- Insulates the floor of a stator slot from the coils in a 460 V motor; the winding may reach 155 °C before it is switched off.
- Slot floor: two flats, each square to its own tooth and 43.5 mm from the motor's axis. They meet in the slot's middle at a 30° bend, 11.7 mm from each tooth's centre line.
- Teeth: 8 mm wide; slot corners have 0.55 mm radius.
- Another insulating sheet covers each tooth's flank and turns onto this one, ending 10.8 mm from the tooth's centre line.
- Iron: 152.25 mm long. At both ends a cap's base, 3.1 mm thick, lies on the iron.
- A divider in the slot's middle reaches radius 44.5.
- Slides in endwise; resin fills the slot later.
- Twelve per motor, 60,000 a year.

Heat and voltage in a thin gap point to aramid paper. I take 0.25 mm, cut on a steel-rule die and creased once for the 30° bend.

The danger is the joint with the flank sheets, because a spark can creep between two papers. So I carry this one to 5 mm from each tooth's centre line, where the flank sheet overlaps it by 10.8 − 5 = 5.8 mm. It stops 1 mm short of the tooth, clear of the rounded corner, and lies flat.

At each end it stands 3 mm out of the iron, which lengthens the path round the edge and still stays just below the top of the cap's base. That makes it 158.25 mm long. With 0.05 mm of play to the iron it slides in without scuffing, and the resin fills that gap afterwards.

CAD program (FreeCAD, mm):

```python
"""Yoke liner."""

import FreeCAD as App
import Part
from FreeCAD import Vector
from math import cos, radians, sin

TEETH, SHEET_T, SHEETS = 12, 0.35, 435
STACK_L = SHEETS * SHEET_T
YOKE_AT = 43.5
LINER_T, LINER_PLAY, LINER_OVER = 0.25, 0.05, 3  # the liners slide in with play, and stand out of the iron at both ends
SLOT_R, LINER_LAP = 2 * LINER_T + LINER_PLAY, (5, 10.8)  # the slot's corners, and from where to where beside a tooth's middle the liners lap
HALF_PITCH = 180 / TEETH
LINER_L = STACK_L + 2 * LINER_OVER


def slot_line(inset):
    """Along the yoke from one tooth to the next, in the slot that stands along +y: its points, inset from the iron."""
    a = radians(HALF_PITCH)
    z = -LINER_L / 2
    x, y = LINER_LAP[0], YOKE_AT - inset
    end = Vector(x * cos(a) - y * sin(a), x * sin(a) + y * cos(a), z)
    # the corner's arcs share one centre
    r = SLOT_R - inset
    centre = Vector(0, (YOKE_AT - SLOT_R) / cos(a), z)
    bend = centre + Vector(-r * sin(a), r * cos(a), 0)
    top = centre + Vector(0, r, 0)
    return [end, bend, top, Vector(-bend.x, bend.y, z), Vector(-end.x, end.y, z)]


def make_yoke_liner():
    """Lines the slot's floor from one tooth to the next."""
    outer = slot_line(LINER_PLAY)
    inner = slot_line(LINER_PLAY + LINER_T)
    profile = Part.Wire([
        Part.LineSegment(outer[0], outer[1]).toShape(),
        Part.Arc(outer[1], outer[2], outer[3]).toShape(),
        Part.LineSegment(outer[3], outer[4]).toShape(),
        Part.LineSegment(outer[4], inner[4]).toShape(),
        Part.LineSegment(inner[4], inner[3]).toShape(),
        Part.Arc(inner[3], inner[2], inner[1]).toShape(),
        Part.LineSegment(inner[1], inner[0]).toShape(),
        Part.LineSegment(inner[0], outer[0]).toShape(),
    ])
    return Part.Face(profile).extrude(Vector(0, 0, LINER_L))


result = make_yoke_liner()
Part.show(result)
```
